Forward, off and reverse on a toy's handset are chosen with this knob, which a child of five must be able to grip and read. It fits a rotary switch that turns 30 degrees to each side of off. Measured from the knob's back, which at the shaft stands about 4 mm clear of the handset's leaning end wall, the 6 mm shaft reaches 12.4 mm deep and has a flat, 4.5 mm from its far side and facing up at off, over its last 10 mm; a ledge lies 16.5 mm below the axis. Indoor use; 100,000 a year.

Off must be seen at a glance, so a pointer stands out to 21.5 mm from the axis. It points up at off and swings only 30 degrees to each side, so it never meets the ledge below. The round part sweeps 29.6 mm across its ribs, which clears that ledge by 1.7 mm. The knob is 17 mm deep over its pointer, with twelve ribs for small fingers.

I mould it in high-impact polystyrene. The socket has the shaft's flat, so the flat takes the turning force and a drop of cement only keeps the knob on. It grips the last 6.8 mm of the shaft, where the flat is, and tapers slightly so that its pin leaves the mould. Nearer the back the socket's wall is cut away, and the shaft stands free for 5.6 mm.

A ring-shaped hollow round the socket keeps the plastic from lying in one thick lump, which would sink on the visible face. All of it opens to the back, save a dish in the face, so the mould needs no slides.

A plain ring would leave three lumps beside walls of about 1.7 mm, and all would sink: a solid pointer is up to 4.4 mm thick, a plain face over the shaft's end 3.6 to 4.6 mm, and the socket's wall behind the flat 3.2 to 3.4 mm. So the pointer has a slot from the back, 1.4 mm wide at its mouth and 15 mm deep, which leaves its sides 1.1 to 1.5 mm thick, its sloping end 1.7 mm and its top 2 mm. The slot runs inward to 5.2 mm from the axis, across the hollow's roof, because the pointer would make that 3.2 to 3.6 mm thick. The face has a dish in its middle, 7 mm across, with its floor 14.4 mm from the back, which leaves 2 mm over the shaft. Behind the shaft's flat, the hollow has a flat inner side, 3.3 mm from the axis at the back, which leaves 1.8 to 1.9 mm of socket wall; it goes only 12.4 mm deep, to stay 2 mm below the dish.

The model, in build123d:

```python
"""Knob. Its back is z = 0 and its face points along z; x is up when the switch is off."""

import math
from build123d import *

PIN_DRAFT = 0.55  # long bores
GLUE_GAP = 0.06
SWITCH_X = -76
SWITCH_SHAFT_D = 6
SWITCH_SHAFT_L = 28
SWITCH_FLAT = 4.5
KNOB_X, KNOB_D, KNOB_L, KNOB_POINTER, KNOB_GRIP = -91.6, 29, 17, 21.5, 7


def outline(points, inset=0):
    """A closed outline; a third number rounds that corner."""
    if sum(a[0] * b[1] - a[1] * b[0] for a, b in zip(points, [*points[1:], points[0]])) < 0:
        points = points[::-1]
    with BuildSketch() as sketch:
        Polygon(*[p[:2] for p in points], align=None)
        for x, y, radius in (p for p in points if len(p) == 3):
            fillet(sketch.vertices().sort_by_distance((x, y, 0))[0], radius)
        if inset:
            offset(amount=-inset, kind=Kind.INTERSECTION)
    return sketch.sketch


def both_sides(half):
    """An outline from its left half."""
    return [*half, *[(x, -y, *rest) for x, y, *rest in reversed(half)]]


def raised(sketch, start, end, draft=0, plane=Plane.XY):
    """A sketch extruded from one level to another, narrowing on its way by the draft."""
    with BuildPart() as feature:
        with BuildSketch(plane.offset(start)):
            add(sketch)
        extrude(amount=end - start, taper=draft)
    return feature.part


def across(sketch, y0, y1, draft=0):
    """A side view (x, z) extruded along y."""
    return raised(sketch, -y0, -y1, draft, Plane.XZ)


def oblong(x0, x1, y0, y1, radius=0):
    return outline([(x, y, radius)[:3 if radius else 2] for x, y in ((x0, y0), (x1, y0), (x1, y1), (x0, y1))])


def pad(x0, x1, y0, y1, z0, z1, draft=0, radius=0):
    return raised(oblong(x0, x1, y0, y1, radius), z0, z1, draft)


def turned(points, axis=Axis.Z):
    """A section (radius, z) revolved about z, or (x, radius) about x."""
    with BuildPart() as feature:
        with BuildSketch(Plane.XZ):
            add(outline(points))
        revolve(axis=axis)
    return feature.part


def post(d, root, tip, draft=0, at=(0, 0)):
    """A round post along z, d across at its tip and thicker toward its root."""
    grown = abs(tip - root) * math.tan(math.radians(draft))
    return Pos(*at) * turned([(0, root), (d / 2 + grown, root), (d / 2, tip), (0, tip)])


r, flat = KNOB_D / 2, SWITCH_FLAT - SWITCH_SHAFT_D / 2
seat, ease = SWITCH_SHAFT_L + KNOB_X - SWITCH_X, GLUE_GAP / 2 + KNOB_GRIP * math.tan(math.radians(PIN_DRAFT))
with BuildPart() as knob:
    add(turned([(0, 0), (r - 0.8, 0), (r - 2.4, KNOB_L - 2, 2.5), (0, KNOB_L - 1)]))
    with PolarLocations(0, 12, start_angle=15):
        add(raised(outline(both_sides([(r - 3, 1.6), (r + 0.2, 1.6)])), 0, KNOB_L - 5, 4))
    add(across(outline([(0, KNOB_L - 3), (r - 2, 0), (KNOB_POINTER, 0), (KNOB_POINTER - 2, KNOB_L, 2), (0, KNOB_L)]), -5, 5)
        & pad(-5, 30, -2.2, 2.2, 0, KNOB_L, 2))  # pointer
    add(turned([(4.7, 0), (r - 2.4, 0), (r - 4, KNOB_L - 3.6), (5, KNOB_L - 3.2)]), mode=Mode.SUBTRACT)
    add(post(10, 0, seat - KNOB_GRIP + 0.2), mode=Mode.SUBTRACT)
    add(across(outline([(5, 0), (KNOB_POINTER - 1.7, 0), (KNOB_POINTER - 3.5, KNOB_L - 2), (5.2, KNOB_L - 2)]), -5, 5)
        & pad(0, 30, -0.7, 0.7, 0, KNOB_L - 2, PIN_DRAFT), mode=Mode.SUBTRACT)  # slot in the pointer and the hollow's roof
    add(pad(flat + 1.8, 6, -4, 4, 0, seat, PIN_DRAFT), mode=Mode.SUBTRACT)  # thins the socket's wall behind the flat
    add(post(7, KNOB_L + 1, seat + 2, 2), mode=Mode.SUBTRACT)  # dish in the face, over the shaft's end
    with BuildSketch(Plane.XY.offset(seat - KNOB_GRIP)):
        Circle(SWITCH_SHAFT_D / 2 + ease)
        add(oblong(flat + ease, 5, -5, 5), mode=Mode.SUBTRACT)
    extrude(amount=KNOB_GRIP, taper=PIN_DRAFT, mode=Mode.SUBTRACT)

result = knob.part
```
